At each end of a quadcopter's boom one part ties together boom, motor plate, speed controller and pod cover. The datum is the rotor axis at the boom's height; x points outward along the boom.

- Boom: round, 25 mm outside, ending at x = 15, with a 4.1 mm upright hole at x = -10. A lead leaves its open end.
- Motor plate: underside 19 mm up, M3 threads at x = -18 and 10, 19.5 mm to each side.
- Speed controller: face 21 mm down, M2.5 screws at (-20, 9) and (4, -9); it needs cooling through that face.
- Cover: two M3 screws from below at x = 13.3, 10.5 mm to each side. Its inner radius is 35 mm at the plate, about 30 at the controller.
- Thrust 53 N, torque 1.7 N m. A landing lifts the plate with 185 N, 40 mm beside the boom.
- Salt spray; 800 a year.

Everything meets on two parallel faces and a bore, so one profile serves: a 31 mm wide body with a 46 mm flange on top and a 23 mm round bore. At 800 a year it pays to extrude it in 6063-T6 and saw off 42 mm lengths. The aluminium also draws heat from the controller.

The bore is opened to 25.3 mm for 40 mm, which leaves 0.15 mm of glue round the boom and a 2 mm shoulder that stops it at x = 15. A landing twists the joint with 185 N × 40 mm = 7.4 N m. Over the glued surface that is 0.19 MPa. Glue goes in through a 2 mm side hole, and a set screw from below locks into the boom's hole.

The 4.5 mm flange lets the plate's screws enter from beneath, outside the body. The threads for cover and controller are blind in the thick lower corners, clear of the bore.

The model, in CadQuery:

```python
"""Pod core."""

import cadquery as cq

SIDES = (-1, 1)  # right, left
CLEAR = {2: 2.2, 2.5: 2.7, 3: 3.4, 4: 4.5}  # clearance holes
PITCH = {2: 0.4, 2.5: 0.45, 3: 0.5, 4: 0.7}
BOND = 0.15  # glue line
BOOM_D = 25
BOOM_WALL = 1
BOOM_BORE = BOOM_D + 2 * BOND
GLUE_HOLE = 2
CORE_FROM, CORE_TO, BOOM_PAST = -25, 17, 15
CORE_HALF, CORE_LOW, CORE_TOP, CORE_FLANGE_HALF, CORE_FLANGE, CORE_WAY_D = 15.5, -21, 19, 23, 4.5, BOOM_D - 2 * BOOM_WALL
CORE_LOCK_X = -10
PLATE_SCREWS = [(x, b * 19.5) for x in (-18, 10) for b in SIDES]
POD_SCREWS = [(13.3, b * 10.5) for b in SIDES]
ESC_X = -8
ESC_HOLES = [(-12, 9), (12, -9)]


def hole(place, d, depth, points=((0, 0),)):
    """Flat-bottomed holes from the points of a workplane, along its normal."""
    return place.pushPoints(points).circle(d / 2).extrude(depth)


def tapped(place, size, depth, points):
    """Blind threads, in core holes that are three pitches deeper."""
    return hole(place, size, depth, points).union(
        hole(place, size - PITCH[size], depth + 3 * PITCH[size], points)
    )


ESC_SCREWS = [(ESC_X + x, y) for x, y in ESC_HOLES]
CORE_SECTION = [(b * y, z) for b in (1, -1) for y, z in [  # y, z
    (CORE_HALF, CORE_LOW), (CORE_HALF, CORE_TOP - CORE_FLANGE), (CORE_FLANGE_HALF, CORE_TOP - CORE_FLANGE), (CORE_FLANGE_HALF, CORE_TOP)][::b]]

back = cq.Workplane("YZ", origin=(CORE_FROM, 0, 0))
side = cq.Workplane("XZ", origin=(0, CORE_HALF, 0))
top = cq.Workplane("XY", origin=(0, 0, CORE_TOP))
bottom = cq.Workplane("XY", origin=(0, 0, CORE_LOW))

core = (
    back.polyline(CORE_SECTION)
    .close()
    .extrude(CORE_TO - CORE_FROM)
    .edges("|X and (not <Z)")
    .fillet(0.5)
    .edges("|X and <Z")
    .fillet(1)
    .cut(hole(back, CORE_WAY_D, CORE_TO - CORE_FROM))
    .cut(hole(back, BOOM_BORE, BOOM_PAST - CORE_FROM))
    .faces("<X")
    .edges(cq.selectors.RadiusNthSelector(-1))
    .chamfer(0.5)
)

core = (
    core.cut(hole(side, GLUE_HOLE, CORE_HALF))
    .cut(hole(top, CLEAR[3], -CORE_FLANGE, PLATE_SCREWS))
    .cut(tapped(bottom, 3, 8.5, POD_SCREWS))
    .cut(tapped(bottom, 2.5, 6, ESC_SCREWS))
    .cut(hole(bottom, 4, -CORE_LOW, [(CORE_LOCK_X, 0)]))
)

result = core
```
